We need a stiffener for the top of a gantry leg. The leg is a box tube of 200 x 120 mm with an 8 mm wall. A 15 mm plate welded on top overhangs each 200 mm face by 40 mm. Two M12 bolts pass up through each overhang, 20 mm out from the leg's face and 70 mm either side of its middle. Their 18 mm heads are tightened from below. When the head brakes across the gantry, one pair of bolts pulls with about 3.1 kN. Support the overhang at the middle of each face without blocking the bolts. Two legs have two such faces each, so 480 pieces a year. All is welded steel, painted.

This is a small bracket in the corner between leg and plate, laser-cut from 8 mm S235 to match the leg's wall. It reaches 40 mm out, the full overhang, and 80 mm down the leg.

Strength doesn't decide the size. The bolts' pull at 20 mm gives 62 N m, and an 80 x 8 mm root sees about 7 MPa. Standing in the middle of the face, it leaves 57 mm to each bolt head for the key. Both tips end in 8 mm flats, since a sharp point would burn away in welding. The inner corner is square, so the weld between leg and plate has to stop either side of it.

The model, in build123d:

```python
"""Leg gusset, drawn upside down: it meets the plate along y = 0 and the leg along x = 0."""

from build123d import *

GUSSET = (40, 80, 8)


def outline(points, radius=0):
    """A closed outline, with rounded corners if a radius is given."""
    if sum(a[0] * b[1] - a[1] * b[0] for a, b in zip(points, points[1:] + points[:1])) < 0:
        points = points[::-1]
    with BuildSketch() as sketch:
        Polygon(*points, align=None)
        if radius:
            fillet(sketch.vertices(), radius)
    return sketch.sketch


wide, high, t = GUSSET
with BuildPart() as piece:
    extrude(outline([(0, 0), (wide, 0), (wide, t), (t, high), (0, high)]), amount=t)

result = piece.part
```
